Small gearboxes in a battery toy step a 9,000 rpm motor down in equal stages, and this gear serves as both their first and second intermediate gear: two in each of five gearboxes, 600,000 a year. It turns on a fixed 2 mm steel pin, is driven by a 10-tooth pinion and drives a 33-tooth wheel 2 mm wide, both of module 0.5 and 20°, with profile shifts of +0.35 and −0.35, on axes 10.75 mm away; successive wheels lie 2.5 mm apart along the pins, and the supports leave 5.1 mm between their faces. At motor stall it passes on 0.022 N m, in grease, indoors.

Ten gears a toy rule out cutting teeth, so wheel and pinion are moulded in one piece. Acetal runs well on a steel pin and, greased, against itself.

The centres and mating gears ask for 33 teeth on the wheel and 10 on the pinion. Ten teeth would be undercut; a shift of +0.35 removes most of that, and the wheel's −0.35 keeps the centres standard. The pinion's addendum is cut to 0.85, which leaves 0.2 mm between its tips and the next wheel's roots.

The wheel is 2 mm thick, so 0.5 mm remains to the next one, or 0.1 mm when both gears' end play closes it. The pinion stands 2.7 mm above it and covers the mating wheel's whole width in mid-play, and 1.8 mm of it at worst. At stall its teeth carry 0.022/0.0025 = 9 N, about 30 MPa at the root, or 33 MPa on 1.8 mm.

Overall height is 4.7 mm, with 0.4 mm of end play. The 2.1 mm bore leaves 1 mm of wall under the pinion's teeth, and a chamfer at its mouth helps it onto the pin.

CAD program (FreeCAD, mm):

```python
"""Compound gear."""

import math
import FreeCAD as App
import Part
from FreeCAD import Vector

FAR = 90  # takes the bore right through the gear
PIN_RUN = 2.1
LEAD_IN = 0.3  # chamfer at a bore's mouth
MODULE, PINION_TEETH, WHEEL_TEETH, SHIFT, BACKLASH = 0.5, 10, 33, 0.35, 0.16
WHEEL_FACE = 2
PINION_FACE = 2.7


def tan(degrees):
    return math.tan(math.radians(degrees))


def polar(r, degrees):
    return Vector(r * math.cos(math.radians(degrees)), r * math.sin(math.radians(degrees)), 0)


def lead_in(d):
    """The chamfer at the mouth of a bore that runs up from the origin."""
    return Part.makeCone(d / 2 + LEAD_IN, d / 2 - LEAD_IN, 2 * LEAD_IN)


def teeth(count, module, shift, addendum=1.0):
    """An involute gear's face, 20 degrees, with a tooth on +X."""
    pitch = module * count / 2
    base = pitch * math.cos(math.radians(20))
    root = pitch + module * (shift - 1.25)  # inside the base circle on both gears
    tip = pitch + module * (shift + addendum)

    def involute(r):
        a = math.acos(min(base / r, 1))
        return math.tan(a) - a

    def half(r):
        return math.degrees((math.pi / 2 + 2 * shift * tan(20) - BACKLASH / 2) / count + involute(pitch) - involute(r))

    step, edges = 360 / count, []
    flank = [base, (base + tip) / 2, tip]
    for k in range(count):
        rise = [polar(r, k * step - half(r)) for r in flank]
        fall = [polar(r, k * step + half(r)) for r in reversed(flank)]
        root_start = polar(root, k * step - half(root))
        root_end = polar(root, k * step + half(root))
        edges += [
            Part.makeLine(root_start, rise[0]),
            Part.Arc(*rise).toShape(),
            Part.makeLine(rise[-1], fall[0]),
            Part.Arc(*fall).toShape(),
            Part.makeLine(fall[-1], root_end),
            Part.makeLine(root_end, polar(root, (k + 1) * step - half(root))),
        ]
    return Part.Face(Part.Wire(edges))


height = WHEEL_FACE + PINION_FACE

wheel = teeth(WHEEL_TEETH, MODULE, -SHIFT).extrude(Vector(0, 0, WHEEL_FACE))
pinion = teeth(PINION_TEETH, MODULE, SHIFT, 0.85).extrude(Vector(0, 0, height))
gear = wheel.fuse(pinion).removeSplitter()
gear = gear.cut(Part.makeCylinder(PIN_RUN / 2, FAR)).cut(lead_in(PIN_RUN))

result = gear.removeSplitter()
Part.show(result)
```
